An outer-rotor motor needs the ring that backs its magnets. There are 30 of them, 7.2 mm wide and 15 mm long, with alternating poles. Their outer faces are 42.87 mm from the axis, and they are bonded in.

Let z = 0 be the rear end of the room you have. The magnets lie from z = 1.7 to 16.7. Behind them, from z = 0.6 to 4.2, comes the rim of an aluminium disc, 85.74 mm across, which is bonded in your bore and carries the ring; fingers on it reach between the magnets. Below z = 0.6 the disc is only 84 mm across. It must not be able to slip out backwards if the bond fails.

The nearest fixed part outside is a metal sheet 45.2 mm from the axis. Speed is 1,548 rpm, torque 5 N m at peak. Low inertia matters. 1,000 a year, dry air.

The ring closes the magnetic circuit, so it has to be steel, and at this radius every gram counts. Half of each magnet's flux, 3.6 mm of its width, turns sideways through the wall. At 1.8 mm thick the wall carries twice the magnet's flux density, which is near what plain steel can take. A thinner wall would cost torque.

That makes it 89.4 mm outside, 0.5 mm clear of the fixed sheet, and about 65 g. The bore is 85.8 mm, which leaves 0.06 mm on the diameter for epoxy.

A lip, 84.4 mm inside and 0.6 mm long, closes the rear. The disc's rim lies between this lip and the magnets, so it stays in place even if the bond fails.

S355 tube suits it: turned in one chucking, parted off and faced, then blackened against rust.

CAD program (FreeCAD, mm):

```python
"""Rotor yoke."""

import math
import FreeCAD as App
import Part
from FreeCAD import Vector

EDGE = 0.2  # broken edge
LEAD_IN = 0.4  # on bores, seats and spigots
STACK_Z, SHEET_T, SHEETS = 22.8, 0.35, 43
STACK_L = SHEET_T * SHEETS
YOKE_D, YOKE_BORE_D, YOKE_Z = 89.4, 85.8, 21.1
YOKE_LIP_D, YOKE_LIP_Z = 84.4, 21.7  # the disc's rim is bonded in the bore, and shut in between this lip and the magnets


def chamfered(corners):
    """(diameter, level) points of a turned outline; a third number chamfers that corner."""
    points = []
    for k, (d, z, *size) in enumerate(corners):
        for other in (corners[k - 1], corners[(k + 1) % len(corners)]) if size else ():
            share = size[0] / math.hypot((other[0] - d) / 2, other[1] - z)
            points.append((d + (other[0] - d) * share, z + (other[1] - z) * share))
        points += [] if size else [(d, z)]
    return points


def half_section(corners, datum=0):
    """The face of a turned piece whose own z = 0 lies at the level datum."""
    points = [Vector(d / 2, 0, z - datum) for d, z in chamfered(corners)]
    return Part.Face(Part.makePolygon(points + points[:1]))


STACK_TOP_Z = STACK_Z + STACK_L

yoke = half_section([(YOKE_D, YOKE_Z, EDGE), (YOKE_D, STACK_TOP_Z, LEAD_IN), (YOKE_BORE_D, STACK_TOP_Z, LEAD_IN), (YOKE_BORE_D, YOKE_LIP_Z), (YOKE_LIP_D, YOKE_LIP_Z), (YOKE_LIP_D, YOKE_Z, EDGE / 2)], YOKE_Z).revolve(Vector(0, 0, 0), Vector(0, 0, 1), 360)

result = yoke
Part.show(result)
```
